This is the stiff inside of the little finger's tip on a prosthetic hand. Datum is the finger's last joint: z toward the tip, y toward the back of the hand.

- Two metal plates, 2.0 mm thick and 2.4 mm apart, carry it. They span y = -4.5 to 1.1 and end at z = 16.5. At z = 9.5 small nibs widen each plate to 5.9 mm.
- A 2.02 x 8 mm cross pin at y = -1.8, z = 13 holds it.
- A soft cap is stretched over it. The cap's room is 9.9 mm wide at z = 8, y = -5.2 to 4.5; and 9.6 mm wide at z = 26, y = -11.2 to -2.0. It ends at z = 30.7.
- Inside the cap run two beads, 0.8 mm high and 2.2 mm wide, at z = 19.4 and 24.2.
- Keep clear below z = 7.8.
- 32 N on the pad at z = 26, without rocking.
- 300 a year.

A curved body with two deep, narrow slots suits powder printing in PA12, which needs no mould for 300 pieces.

The outside follows the cap's room but is 0.2 mm larger all round, so the cap sits under tension. Two grooves, 2.4 mm wide, take the beads with 0.1 mm to spare on each side. The foot is cut at z = 8.1.

The 32 N acts 13 mm beyond the pin: 0.42 N m that tries to rock the core on its plates. Printed slots scatter too much for a close fit, so they are 2.3 mm wide and 5.9 mm long in section, 0.3 mm over the plates both ways. The plates' nibs are there to take up that play along y, but they measure the same 5.9 mm: a plain slot that prints 0.1 mm long lets the core rock on its pin, by 0.1 x 13 / 3.5 = 0.4 mm at the pad. So from z = 8.5 to 10.5 the slots narrow to 5.7 mm. The 5.6 mm plates still pass, or shave this short stretch if it prints tight, and the nibs bite by 0.2 mm, which still fills a slot 0.2 mm oversize. A 2.1 mm web stays between the slots, and about 1.3 mm of wall outside their middle. At the foot and at the slots' ends their corners break through the skin, under the cap. The cross hole is 2 mm, for a press on the pin.

The part in CadQuery (millimetres):

```python
"""Little core."""

import math
import cadquery as cq

CORE_PIN = (-1.8, 13)
PIN_D = 2
TONGUE_T = 2
LUG_GAP = 2.4
TANG_Y = (-4.5, 1.1)
TANG_TOP = 16.5
TANG_ROOM = 0.3
NIB_Z, NIB_R, NIB_BITE = 9.5, 1, 0.2  # the slots are shorter by this bite at the plates' nibs, which keeps the core from rocking on its pin
CAP_WALL = 1.8
CAP_RIM = 7.8
CAP_STRETCH = 0.2
CORE_FOOT = 8.1
CAP_BEAD, CAP_BEAD_W, CAP_BEAD_PLAY = 0.8, 2.2, 0.1  # two beads inside each cap snap into grooves of its core
CAP_BEADS = {"long": (19.6, 25.2), "little": (19.4, 24.2), "thumb": (4, 11)}
CAP_ROWS = {
    "long": ([(CAP_RIM, 7.8, -7, 7.2, 2.4), (11, 7.5, -7.8, 6.2, 2.3), (16, 7.2, -9.2, 4.8, 2.2), (22, 7.5, -12.2, 2.6, 2.2), (28, 7.6, -14.8, -0.4, 2.2)], 7.5, 2.2),
    "little": ([(CAP_RIM, 6.8, -6.8, 6.6, 2.4), (11, 6.5, -7.6, 5.6, 2.3), (16, 6.3, -8.8, 4.2, 2.2), (21, 6.5, -11, 2.2, 2.2), (26, 6.6, -13, -0.2, 2.2)], 6.5, 1.8),
    "thumb": ([(0, 8.6, -10, 10, 2.3), (5, 8.4, -9.6, 8.2, 2.3), (11, 8.6, -10.8, 5.8, 2.2), (17, 8.6, -12.2, 3.2, 2.2)], 8, 2),
}


def section(z, x0, x1, y0, y1, n, count):
    """A closed outline across z; n is 2 for an ellipse and 6 for a nearly square one."""
    points = []
    for k in range(count):
        turn = 2 * math.pi * (k + count // 4 - 0.5) / count
        c, s = math.cos(turn), math.sin(turn)
        r = (abs(c) ** n + abs(s) ** n) ** (-1 / n)
        points.append(cq.Vector((x0 + x1 + (x1 - x0) * r * c) / 2, (y0 + y1 + (y1 - y0) * r * s) / 2, z))
    edge = cq.Edge.makeSpline(points, periodic=True, parameters=list(range(count + 1)))
    return cq.Wire.assembleEdges([edge])


def even(rows, count):
    """Rows at even steps, on curves that pass through the given ones and never overshoot them."""
    steps = [math.hypot(b[0] - a[0], max(abs(v - u) for u, v in zip(a[1:5], b[1:5]))) for a, b in zip(rows, rows[1:])]
    rates = [[(v - u) / h for u, v in zip(a, b)] for a, b, h in zip(rows, rows[1:], steps)]
    slopes = [rates[0], *([2 * p * q / (p + q) if p * q > 0 else 0 for p, q in zip(a, b)] for a, b in zip(rates, rates[1:])), rates[-1]]
    out = []
    for i in range(count):
        s, k = i * sum(steps) / (count - 1), 0
        while k < len(steps) - 1 and s > steps[k]:
            s, k = s - steps[k], k + 1
        t, h = s / steps[k], steps[k]
        out.append([(1 + 2 * t) * (1 - t) ** 2 * a + t * (1 - t) ** 2 * h * p + t * t * (3 - 2 * t) * b + t * t * (t - 1) * h * q
                    for a, b, p, q in zip(rows[k], rows[k + 1], slopes[k], slopes[k + 1])])
    return out


def body(rows, steps, count):
    return cq.Workplane(obj=cq.Solid.makeLoft([section(*row, count) for row in even(rows, steps)]))


def centred(rows):
    return [(z, -half, half, y0, y1, n) for z, half, y0, y1, n in rows]


def inset(rows, wall):
    return [(z, x0 + wall, x1 - wall, y0 + wall, y1 - wall, n) for z, x0, x1, y0, y1, n in rows]


def tip_body(size, wall=0, past=0):
    """A fingertip, or with a wall the room inside its cap."""
    rows, dome, forward = CAP_ROWS[size]
    rows = inset(centred(rows), wall)
    z, _, half, y0, y1, n = rows[-1]
    for angle in (20, 40, 60, 74, 84):
        wide, high = math.cos(math.radians(angle)), math.sin(math.radians(angle))
        y, deep = (y0 + y1) / 2 - forward * high * (1 - wall / dome), (y1 - y0) / 2 * wide
        rows.append((z + (dome - wall) * high, -half * wide, half * wide, y - deep, y + deep, n))
    return body([(rows[0][0] - past, *rows[0][1:]), *rows[1:]], 18, 16)


def grooved_tip(size, wall, play=0):
    """The room inside a cap with its two beads, or with less wall and some play the core that it grips."""
    outside, floor = tip_body(size, wall, 1), tip_body(size, wall + CAP_BEAD, 1)
    beads = (
        cq.Workplane("XY")
        .pushPoints([(0, 0, z) for z in CAP_BEADS[size]])
        .box(40, 40, CAP_BEAD_W + 2 * play)
        .cut(floor)
    )
    return outside.cut(beads)


def box_corners(u0, u1, v0, v1):
    return [(u0, v0), (u1, v0), (u1, v1), (u0, v1)]


size = "little"

core = grooved_tip(size, CAP_WALL - CAP_STRETCH, CAP_BEAD_PLAY)
core = core.cut(cq.Workplane("XY").box(40, 40, CORE_FOOT, centered=(True, True, False)))

slot_y = (TANG_Y[0] - TANG_ROOM / 2, TANG_Y[1] + TANG_ROOM / 2)
for x in ((LUG_GAP - TANG_ROOM) / 2, -(LUG_GAP + TANG_ROOM) / 2 - TONGUE_T):
    side = cq.Workplane("YZ", origin=(x, 0, 0))
    slot = side.polyline(box_corners(*slot_y, 0, TANG_TOP + 0.2)).close().extrude(TONGUE_T + TANG_ROOM)
    # lands for the nibs, half of each inside the slot
    lands = side.pushPoints([(y, NIB_Z) for y in slot_y]).rect(NIB_BITE, 2 * NIB_R).extrude(TONGUE_T + TANG_ROOM)
    core = core.cut(slot.cut(lands))

pin = cq.Workplane("YZ").center(*CORE_PIN).circle(PIN_D / 2).extrude(10, both=True)
result = core.cut(pin)
```
